Some 60,600 of these links a year form the tracks of a small robot, each joined to the next by a 1.5 mm steel pin at a pitch of 10.6 mm. The pin is fixed in one link and turns in its neighbour.

A sprocket drives the links with two rows of teeth, 2 mm thick and 27 mm apart, that reach 3.8 mm in past the links' inner face. Road wheels roll on that face, 1.9 mm inside the pins' axes. Each wheel has a central groove, 4 mm wide and 5.3 mm deep, by which the track must be kept in line. The hull leaves 26 mm beside the track's centre.

A stalled motor pulls with 124 N, and one wheel can press with 97 N. The ground is dry, with gravel, and the outer face must grip it.

At 60,600 a year a link has to come out of its tool finished but for its black paint, so it is die-cast in zinc. The die parts in the plane of the pins, with 3 degrees of draft, and slides with core pins form the 1.7 mm eyes and their lead-ins.

Five knuckles share the 40 mm width. The 124 N pull crosses about 41 mm² of eye wall, or 3 MPa. The eyes are cast 10.5 mm apart: the loose pin moves 0.1 mm under load, which brings the taut track to its 10.6 mm pitch.

Two windows, 3.2 × 4 mm, take the teeth and flare toward the sprocket to lead them in. The guide horn is 5 mm high and 3 mm wide at its foot, where a 0.3 mm fillet adds 0.27 mm a side. So it clears the wheel's groove by 0.3 mm in depth, and by 0.23 mm a side at the wheel path and 0.5 mm beyond the fillet. Outside, a chevron stands 2.6 mm above the pins' axes for grip.

The model, in build123d:

```python
"""Track link."""

import math
from build123d import *

TRACK_W = 40
PITCH = 10.6
LINK_IN, LINK_FACE, CLEAT = 1.9, 0.9, 2.6  # from the pins to the wheel path, the outer face and the ground
EYE_R, EYE_GAP, EYE_PLAY = LINK_IN, 0.25, 0.2
TONGUE_X, BODY_X, WING_ROOT = 6.3, 16.3, -1.8
CHEVRON = [(6.4, -2.9), (8.6, -4.7), (10.2, -4.7), (11.2, -3.9), (13.4, -5.2), (15, -5.2), (15, -4.4), (6, 1.3), (6, 4.6)]
LINK_RIB, RIB_TOP = [(5, 2.15), (15.25, 2.15), (15.25, -4.3), (16.15, -4.3), (16.15, 3.05), (5, 3.05)], 1.7
PIN_D = 1.5
PIN_HOLE = 1.7
PIN_LEAD_IN = 0.2
FORK_EYE_Y = (PIN_HOLE - PIN_D - PITCH) / 2  # closer by the pin's play, so that the taut track has its pitch
WINDOW_X, WINDOW = 13.5, (3.2, 4)
WINDOW_FLARE = 0.45  # leads the teeth in
HORN_FOOT, HORN_TIP, HORN_H = (3, 5), (2, 2.2), 5
DIMPLE, LINK_DRAFT = (2.4, 0.7, 1.2), 3
SIDES = (1, -1)
DOWN = (Align.CENTER, Align.CENTER, Align.MAX)


def polar(r, degrees, about=(0, 0)):
    return about[0] + r * math.cos(math.radians(degrees)), about[1] + r * math.sin(math.radians(degrees))


def bearing_of(a, b):
    return math.degrees(math.atan2(b[1] - a[1], b[0] - a[0]))


def both(x, *rest):
    return [(side * x, *rest) for side in SIDES]


def drafted(outline, z0, z1, angle=LINK_DRAFT):
    """A prism on an anticlockwise outline, whose sides lean in from z0 to z1."""
    ways = [bearing_of(a, b) for a, b in zip(outline, outline[1:] + outline[:1])]
    turns = [(b - a + 180) % 360 - 180 for a, b in zip(ways[-1:] + ways, ways)]
    lean = abs(z1 - z0) * math.tan(math.radians(angle))
    foot = [(*p, z0) for p in outline]
    top = [(*polar(lean / math.cos(math.radians(turn / 2)), way - turn / 2 + 90, p), z1) for p, way, turn in zip(outline, ways, turns)]
    sides = [(foot[k - 1], foot[k], top[k], top[k - 1]) for k in range(len(outline))]
    return Solid(Shell([Face(Wire.make_polygon(corners)) for corners in (foot, top, *sides)])).fix()


def mirrored(half):
    return [(-x, y) for x, y in half[::-1]]


def link_body():
    """The link without its eyes' bores. Its die parts in the plane of the pins."""
    end, edge, far = PITCH / 2, PITCH / 2 - EYE_R - EYE_GAP, PITCH
    fork, wing, tip = TONGUE_X + EYE_PLAY, BODY_X + EYE_PLAY, TRACK_W / 2
    plan = [(fork, -edge), (fork, -far), (BODY_X, -far), (BODY_X, WING_ROOT), (tip, edge), (tip, far), (wing, far), (wing, edge), (TONGUE_X, edge), (TONGUE_X, far)]
    window = [(WINDOW_X + dx * WINDOW[0] / 2, dy * WINDOW[1] / 2) for dx, dy in ((-1, -1), (1, -1), (1, 1), (-1, 1))]
    with BuildPart() as link:
        for z in (CLEAT, -CLEAT):
            add(drafted(plan + mirrored(plan), 0, z))
        with BuildSketch(Plane.YZ):
            with Locations((0, -LINK_IN)):
                Rectangle(PITCH, LINK_IN + LINK_FACE, align=(Align.CENTER, Align.MIN))
            with Locations(*both(end, 0)):
                Circle(EYE_R)
        extrude(amount=TRACK_W, both=True, mode=Mode.INTERSECT)
        add(drafted(CHEVRON + mirrored(CHEVRON), LINK_FACE, CLEAT))
        for rib in (LINK_RIB, mirrored(LINK_RIB)):
            add(drafted(rib, LINK_FACE, RIB_TOP))
        with Locations((0, DIMPLE[2], CLEAT)):
            Cone(DIMPLE[0] / 2 - DIMPLE[1], DIMPLE[0] / 2, DIMPLE[1], align=DOWN, mode=Mode.SUBTRACT)
        with BuildSketch(Plane.XY.offset(-LINK_IN)):
            Rectangle(*HORN_FOOT)
        with BuildSketch(Plane.XY.offset(-LINK_IN - HORN_H)):
            Rectangle(*HORN_TIP)
        loft(ruled=True)
        fillet(link.faces().filter_by(Plane.XY).sort_by(Axis.Z)[1].inner_wires()[0].edges(), 0.3)
        for hole in (window, mirrored(window)):
            add(drafted(hole, 0, CLEAT, -LINK_DRAFT), mode=Mode.SUBTRACT)
        for x, in both(WINDOW_X):
            with BuildSketch(Location((x, 0, 0))):
                Rectangle(*WINDOW)
            with BuildSketch(Location((x, 0, -LINK_IN))):
                Rectangle(WINDOW[0] + 2 * LINK_IN * math.tan(math.radians(LINK_DRAFT)), WINDOW[1] + 2 * WINDOW_FLARE)
            loft(ruled=True, mode=Mode.SUBTRACT)
    return link.part


def eye_mouths():
    """Where a core pin enters an eye, looking out, and how deep it goes."""
    return [(Plane((side * x, y, 0), z_dir=(side, 0, 0)), depth) for side in SIDES for x, y, depth in ((TRACK_W / 2, PITCH / 2, TRACK_W / 2), (BODY_X, FORK_EYE_Y, BODY_X - TONGUE_X + 1))]


with BuildPart() as link:
    add(link_body())
    with BuildSketch(Plane.YZ):
        with Locations((PITCH / 2, 0), (FORK_EYE_Y, 0)):
            Circle(PIN_HOLE / 2)
    extrude(amount=TRACK_W, both=True, mode=Mode.SUBTRACT)
    with Locations(*[mouth for mouth, _ in eye_mouths()]):
        Cone(PIN_HOLE / 2 - PIN_LEAD_IN, PIN_HOLE / 2 + PIN_LEAD_IN, 2 * PIN_LEAD_IN, align=DOWN, mode=Mode.SUBTRACT)

result = link.part
```
